Four people carry a 125 kg tracked robot by a grip at each corner. This part holds the left front grip on the hull's side. Datum: the rear of two threads in that side; x forward, z up, y outboard from the hull's face.
- Hull: M6 threads, 14 deep, at x 0 and 32, z 0. The flat face ends 15 above them and at x 45.
- Grip: axis along y at x 108, z 110. It has an 18 mm spigot, 2.5 long, and an M10 screw that enters from inboard.
- A moving track belt runs from y 13 outward. Nothing but the grip may reach that far out.
- Load: 600 N upward on the grip, 63 mm out from the hull's face, which allows for an uneven lift.
- Outdoors, wet and muddy; hands touch the edges.
- 60 a year.

The belt leaves 13 mm, so I make a flat plate 8 mm thick, which keeps 5 mm clear. The M6 screws are countersunk, since raised heads would use up that gap.

The load acts 59 mm from the plate's middle, so it bends the plate sideways with 600 × 59 = 35 N m. The neck between foot and grip narrows to about 34 mm at the grip. Its section modulus there is 34 × 8²/6 = 363 mm³, which gives 98 MPa even if all of it is bending. Bending in the plate's own plane adds about 14 MPa. Aluminium 7075-T6 takes that with a large reserve.

The plate is milled from flat stock, with a wide foot over both threads and a rounded end round the grip. A seat 18 mm across and 3 deep takes the spigot, so the M10 screw only has to clamp. The part is tumbled, to break the edges that hands touch, and anodised against the wet.

The part in build123d (millimetres):

```python
"""Left front bracket, drawn where it sits on the robot: the brief's datum is at x 300, y 150, z 190."""

import math
from functools import cache
from build123d import *

LEAD_IN = 0.5
CLEAR = {3: 3.4, 4: 4.5, 5: 5.5, 6: 6.6, 8: 9, 10: 11}
HULL_OUT = 150
BRACKET_T = 8
GRIP_SPIGOT = 18
FRONT_GRIP = (408, 300)
FRONT_BRACKET_SCREWS = [(300, 190), (332, 190)]
WAY = {"x": Vector(1, 0, 0), "y": Vector(0, 1, 0), "z": Vector(0, 0, 1)}


def point(axis, at, spot):
    """The point at that place along the axis, with spot as its other two coordinates."""
    u, v = spot[:2]
    return Vector({"x": (at, u, v), "y": (u, at, v), "z": (u, v, at)}[axis])


def along(origin, z, x=None):
    """A place whose z, and if given whose x, point those ways."""
    z = Vector(z)
    return Location(Plane(origin, x_dir=x or ((0, 1, 0) if abs(z.X) > 0.5 else (1, 0, 0)), z_dir=z))


def outline(points, r=0):
    """A polygon with rounded corners."""
    corners, ends = [Vector(*p[:2]) for p in points], []
    with BuildSketch(mode=Mode.PRIVATE) as sketch:
        with BuildLine():
            for k, corner in enumerate(corners):
                radius = points[k][2] if len(points[k]) > 2 else r
                back, on = (corners[k - 1] - corner).normalized(), (corners[(k + 1) % len(corners)] - corner).normalized()
                half = math.acos(back.dot(on)) / 2
                ends.append([corner + way * radius / math.tan(half) for way in (back, on)])
                if radius:
                    ThreePointArc(ends[k][0], corner + (back + on).normalized() * (radius / math.sin(half) - radius), ends[k][1])
            for k in range(len(ends)):
                if (ends[k - 1][1] - ends[k][0]).length > 1e-6:
                    Line(ends[k - 1][1], ends[k][0])
        make_face()
    return sketch.sketch


def pad(sketches, axis, a, b, mode=Mode.ADD):
    """Extrudes sketches along an axis, from a to b."""
    plane = {"x": Plane.YZ.offset(a), "y": Plane.XZ.offset(-a), "z": Plane.XY.offset(a)}[axis]
    faces = [plane * f for s in (sketches if isinstance(sketches, list) else [sketches]) for f in s.faces()]
    extrude(faces, amount=abs(b - a), dir=WAY[axis] * math.copysign(1, b - a), mode=mode)


def turned(profile, mode=Mode.ADD):
    """Revolves (diameter, z) points about z; a third number is a chamfer on that corner."""
    corners, points = [Vector(p[0] / 2, p[1]) for p in profile], []
    for k, corner in enumerate(corners):
        beside = (corners[k - 1], corners[(k + 1) % len(corners)])
        points += [corner + (other - corner).normalized() * profile[k][2] for other in beside] if len(profile[k]) > 2 else [corner]
    return revolve(Plane.XZ * outline([(p.X, p.Y) for p in points]), Axis.Z, mode=mode)


def sink(profile, axis, a, b, spots):
    """Holes of a turned profile, whose depths count from the mouth at a toward b."""
    tool = turned([(0, 0), *profile, (0, profile[-1][1])], Mode.PRIVATE)
    add([along(point(axis, a, spot), WAY[axis] * math.copysign(1, b - a)) * tool.solid() for spot in spots], mode=Mode.SUBTRACT)


def holes(d, axis, a, b, spots=((0, 0),)):
    sink([(d, 0), (d, abs(b - a))], axis, a, b, spots)


def seat(d, axis, a, b, spots=((0, 0),)):
    """A fitting bore with a lead-in at a."""
    sink([(d + 2 * LEAD_IN, 0), (d, LEAD_IN), (d, abs(b - a))], axis, a, b, spots)


def countersunk(m, axis, a, b, spots=((0, 0),)):
    sink([(2.25 * m, 0), (CLEAR[m], (2.25 * m - CLEAR[m]) / 2), (CLEAR[m], abs(b - a))], axis, a, b, spots)


def bracket(line, screws, grips, s):
    out, face = s * HULL_OUT, s * (HULL_OUT + BRACKET_T)
    pad(outline(line, 8.5), "y", out, face)
    countersunk(6, "y", face, out, screws)
    seat(GRIP_SPIGOT, "y", face, face - s * 3, grips)
    holes(CLEAR[10], "y", face, out, grips)


@cache
def make_front_bracket(s):
    with BuildPart() as p:
        bracket([(288, 179), (288, 226), (348, 252), (406, 323, 15), (431, 302, 15), (378, 228), (344, 179)], FRONT_BRACKET_SCREWS, [FRONT_GRIP], s)
    return p.part


result = make_front_bracket(1)
```
